- Top plate of a robot forearm. Seven linear drives hang from it, and the wrist stands on it.
- Datum: forearm axis; 0° is the palm side.
- Drives: five at 0, ±27 and ±59°, 29 mm out; two at ±140°, 22.5 mm out. Each has a 12 mm body with a shoulder, then a 10 mm nose: plain for 5.5 mm, then M10 × 0.75 up to 11 mm. Up to 240 N along each.
- Wrist post on top: 22 mm in diameter, with a 10.96 mm pilot 2 mm long and four M3 threads on a 16.5 mm circle, at ±45 and ±135°. A 1.8 mm cable comes down through it. The payload tips it with up to 5.6 N m.
- Three 12 mm columns below, at ±90 and 180°, 29 mm out, threaded M4.
- A rod guide on top wants two 3 mm locating holes at ±90°, 22.8 mm out.
- Nine sheaths, 1.8 mm thick, pass the edge 34.5 to 36.5 mm out, at −156, −135, −107, −71, −42, −15, 14, 40 and 68°.
- It is in plain view. 40 a year.

The drives' noses set the thickness: 11 mm, bored 10.1 for the plain half and tapped M10 × 0.75 for the rest. Each drive then screws home on its shoulder and needs no other fastener.

A round plate that covered the outer seats would hit the sheaths. So I mill a scalloped outline from 6061 plate: lobes of 6.2 mm radius round the outer seats and the columns, with valleys between them where the sheaths rise. A lobe leaves about 1.15 mm round its bore. Four more lobes fill the rear of the rim.

In the middle a 7 mm deep recess from below leaves a 4 mm web. It saves weight and lets short M3 screws reach up into the wrist post, which an 11 mm bore centres. The M4 column screws are sunk 4.4 mm from above. Outline, recess, notch and the drives' bores with their threads come from below, the rest from above. The front lobe has a small notch. The plate is chromed, since it shows. The M10 threads and the 11 mm bore are plugged for that: 0.02 mm of plating on the bore's wall would take up all of the pilot's 0.04 mm of play, and the fine threads would bind.

CAD program (build123d, mm):

```python
"""Upper deck."""

from math import sqrt
from build123d import *

LEAD_IN = 0.3
PITCHES = {1.6: 0.35, 2: 0.4, 2.5: 0.45, 3: 0.5, 4: 0.7, 5: 0.8, 6: 1}
DECK = 11
DECK_WEB = 4
LOWER_DECK = 5.5
UPPER_RING = 29
LOBE = 6.2
VALLEY = 2.1
ROD_STATIONS, COLUMN_STATIONS, REAR_LOBES = (-59, -27, 0, 27, 59), (-90, 90, 180), (-150, -121, 121, 150)
WRIST_STATIONS, WRIST_RING = (-140, 140), 22.5  # the two rear drives: degrees, and distance from the forearm axis
STEM_SCREWS = 16.5
TUBE_THREAD = 10
TUBE_PITCH = 0.75
DECK_HOLE = 10.1
Z = Vector(0, 0, 1)
CUT = Mode.SUBTRACT
BASE = (Align.CENTER, Align.CENTER, Align.MIN)


def peg(d, at, along, length, mode=Mode.ADD):
    with Locations(Plane(at, z_dir=along)):
        Cylinder(d / 2, length, align=BASE, mode=mode)


def hole(d, at, along, depth, lead_in=0):
    peg(d, at, along, depth, CUT)
    if lead_in:
        with Locations(Plane(at, z_dir=along)):
            Cone(d / 2 + lead_in, d / 2, lead_in, align=BASE, mode=CUT)


def thread(d, at, along, depth, pitch=None, drilled=None, male=False):
    """A thread's size, pitch and two ends; a blind one is drilled on to the depth given as drilled."""
    at, pitch = Vector(at), pitch or PITCHES[d]
    return {"male": male, "d": d, "pitch": pitch, "from": tuple(at), "to": tuple(at + Vector(along).normalized() * depth), **({"drilled": drilled} if drilled else {})}


def tap(threads):
    for t in threads:
        way = Vector(t["to"]) - Vector(t["from"])
        hole(t["d"], t["from"], way, way.length)
        if "drilled" in t:
            hole(round(t["d"] - t["pitch"] + 0.001, 2 if t["d"] <= 3 else 1), t["from"], way, t["drilled"])


def block(x0, x1, y0, y1, z0, z1, mode=Mode.ADD, at=Location()):
    with Locations(at * Pos((x0 + x1) / 2, (y0 + y1) / 2, (z0 + z1) / 2)):
        Box(abs(x1 - x0), abs(y1 - y0), abs(z1 - z0), mode=mode)


def station(angle, radius=0, z=0):
    """A place round the forearm, its x pointing outward; 0 degrees is the palm side."""
    return Rot(0, 0, angle - 90) * Pos(radius, 0, z)


def circle_of(diameter, count, z, first=0):
    return [station(first + 360 * k / count, diameter / 2, z).position for k in range(count)]


SPINE_PILOT = 11
SPINE_THREADS = [thread(3, p, Z, 7.2, drilled=9.2) for p in circle_of(STEM_SCREWS, 4, 0, 45)]
UPPER_SEATS = [station(s, UPPER_RING).position for s in ROD_STATIONS] + [station(s, WRIST_RING).position for s in WRIST_STATIONS]
UPPER_DECK_THREADS = [thread(TUBE_THREAD, seat + Z * LOWER_DECK, Z, DECK - LOWER_DECK, TUBE_PITCH) for seat in UPPER_SEATS]
DECK_NOTCH = 4.1, 1.5  # in the front lobe: width, height

lobes = [station(s, UPPER_RING).position for s in sorted(ROD_STATIONS + COLUMN_STATIONS + REAR_LOBES)]
valleys = [(a + b) / 2 + (a + b).normalized() * sqrt((LOBE + VALLEY) ** 2 - ((b - a) / 2).length ** 2) for a, b in zip(lobes, lobes[1:] + lobes[:1])]
with BuildPart() as part:
    with BuildSketch():
        with BuildLine():
            for before, lobe, after, onward in zip(valleys[-1:] + valleys, lobes, valleys, lobes[1:] + lobes[:1]):
                start, end, next_start = (c + (v - c).normalized() * LOBE for c, v in ((lobe, before), (lobe, after), (onward, after)))
                ThreePointArc(start, lobe + lobe.normalized() * LOBE, end)
                ThreePointArc(end, after - after.normalized() * VALLEY, next_start)
        make_face()
    extrude(amount=DECK)
    with BuildSketch() as recess:
        Circle(21)
        split(bisect_by=Plane.XZ.offset(-10.5))
        fillet(recess.vertices().group_by(Axis.Y)[-1], 6.5)
    extrude(amount=DECK - DECK_WEB, mode=CUT)
    hole(SPINE_PILOT, (0, 0, DECK), -Z, DECK, LEAD_IN)
    for t in SPINE_THREADS:
        hole(3.4, t["from"], Z, DECK)
    for seat in UPPER_SEATS:
        hole(DECK_HOLE, seat, Z, LOWER_DECK, LEAD_IN)
    for s in COLUMN_STATIONS:
        hole(4.5, station(s, UPPER_RING).position, Z, DECK)
        hole(7.6, station(s, UPPER_RING, DECK).position, -Z, 4.4)
    for s in COLUMN_STATIONS[:2]:
        hole(3, station(s, UPPER_RING - 6.2, DECK).position, -Z, 2.4)
    block(UPPER_RING, 40, -DECK_NOTCH[0] / 2, DECK_NOTCH[0] / 2, 0, DECK_NOTCH[1], CUT, station(0))
    tap(UPPER_DECK_THREADS)

result = part.part
```
